- A level, flat claw on the tip of each of a boat's two gathering arms. It draws floating litter inward and lifts 10 g of leaves or film.
- Datum: middle of its mounting block, on the arm plate's middle plane; x outward along the arm, y away from the litter, in mm.
- Block: top face 26 long, from y = 1.5 to 10.5. It takes 2.9 mm tapping screws at (±7, 6).
- The arm plate is 3 thick and ends at x = 13.
- The arm turns about an upright axis at (-281, 17). Swung 7° inward, the claw must stay within 98 of that axis toward the boat's centre line, where its mirror image meets it.
- Worst load: 1.3 N at the tip, in the claw's plane.
- In and out of water. 2 a year.

The load lies in the claw's plane, so a flat plate is stiff the right way: 3 mm ABS, laser-cut. The outline may be as free as I like at no extra work, and turning the plate over gives the other hand.

The claw curves past the arm's end toward the litter and closes in a rounded hook, 5 mm in radius, at (62, -32). Swung 7° inward, the hook reaches 95.4 mm from the axis, so the two claws stop about 5 mm apart and don't strike.

The inner curve has five teeth, 4 mm high, to catch film and leaves that would slide off a smooth edge. They stand out from the curve and so don't thin the claw. Midway it is about 7 mm wide: 1.3 N on a 38 mm lever gives 49 N mm on 24.5 mm³, or 2 MPa. The two screw holes are 3.2 mm.

The model, in FreeCAD:

```python
"""Claw."""

import FreeCAD as App
import Part
from FreeCAD import Vector

BIG_TAP_HOLE = 3.2
SHEET = 3  # thickness of the claw, and of the arm plate
BLOCK_T = 9
BLOCK_SCREW_X = 7
CLAW_SCREW_Y = SHEET / 2 + BLOCK_T / 2  # claw: x from the block's middle, y from the arm's middle
CLAW_ROOT = [Vector(*p) for p in [(20, 18, 0), (13, 8, 0), (13, -1.5, 0), (-13, -1.5, 0), (-19, 18, 0), (7, 44, 0)]]
CLAW_BACK = [Vector(44, 6, 0), Vector(66, -29, 0)]
CLAW_HOOK, CLAW_HOOK_R = Vector(62, -32, 0), 5
CLAW_THROAT = [Vector(59, -24, 0), Vector(43, -4, 0)]
CLAW_TEETH, TOOTH_H = 5, 4
Z = Vector(0, 0, 1)
SIDES = (1, -1)

throat = Part.Arc(*CLAW_THROAT, CLAW_ROOT[0]).toShape()
first, last = throat.ParameterRange
teeth = []
for k in range(CLAW_TEETH):
    start, tip, end = (first + (last - first) * (k + f) / (CLAW_TEETH + 0.6) for f in (0.15, 0.6, 0.95))
    teeth += [
        throat.valueAt(start),
        throat.valueAt(tip) + Z.cross(throat.tangentAt(tip)) * TOOTH_H,
        throat.valueAt(end),
    ]

# the round hook runs from the end of the back to the line towards the throat
hook_end = CLAW_HOOK + (CLAW_THROAT[0] - CLAW_HOOK).normalize() * CLAW_HOOK_R
outline = Part.makePolygon([hook_end, CLAW_THROAT[0], *teeth, *CLAW_ROOT]).Edges
outline.append(Part.Arc(CLAW_ROOT[-1], *CLAW_BACK).toShape())
outline.append(Part.Arc(CLAW_BACK[-1], CLAW_HOOK - Vector(0, CLAW_HOOK_R, 0), hook_end).toShape())
claw = Part.Face(Part.Wire(outline)).extrude(Z * SHEET)

for s in SIDES:
    claw = claw.cut(Part.makeCylinder(BIG_TAP_HOLE / 2, SHEET, Vector(s * BLOCK_SCREW_X, CLAW_SCREW_Y, 0)))

result = claw
Part.show(result)
```
